The top link of a robot's rear hitch swings on a pin between two frame plates. It is much narrower than the gap, so a spacer on each side must keep it in the middle.

- Gap between the plates: 140 mm
- Link eye: 51 mm wide, 36 mm outside diameter
- Pin: 25.5 mm diameter, fixed in the plates
- The eye needs about 1 mm of end play in all
- Sideways push of the link: up to 1 kN
- The spacers are slipped in by hand while the pin is pushed through
- Outdoors, with mud and wash water
- Two per robot, 10 a year

The length follows from the gap: (140 - 51 - 1)/2 = 44 mm. With two equal sleeves the link sits in the middle and keeps 1 mm of play.

I turn the sleeve from C45 and zinc plate it. The load alone would allow a milder steel: 1 kN on a 38 × 26 mm ring is under 2 MPa.

The 26 mm bore is 0.5 mm larger than the pin, so plating or a little dirt doesn't stop the pin from going through by hand. The 38 mm outside diameter is slightly more than the eye's 36 mm, so the eye bears on a full face wherever the play lets it sit. All edges have a 0.5 mm chamfer, which guides the pin in and takes off the burrs. The two ends are alike, so the sleeve can't be fitted the wrong way round.

The model, in OpenSCAD:

```openscad
// Rear link sleeve.

$fn = 96;

SPINE = 140;
YOKE_PLAY = 1;
CAT_2_TOP = 25.5;
CAT_2_TOP_W = 51;
REAR_SLEEVE_D = 38;

module sleeve(outer, inner, length, edge = 0.5) {
    ro = outer / 2;
    ri = inner / 2;
    rotate_extrude()
        polygon([
            [ri + edge, 0],
            [ro - edge, 0],
            [ro, edge],
            [ro, length - edge],
            [ro - edge, length],
            [ri + edge, length],
            [ri, length - edge],
            [ri, edge]
        ]);
}

sleeve(REAR_SLEEVE_D, CAT_2_TOP + 0.5, (SPINE - CAT_2_TOP_W - YOKE_PLAY) / 2);
```
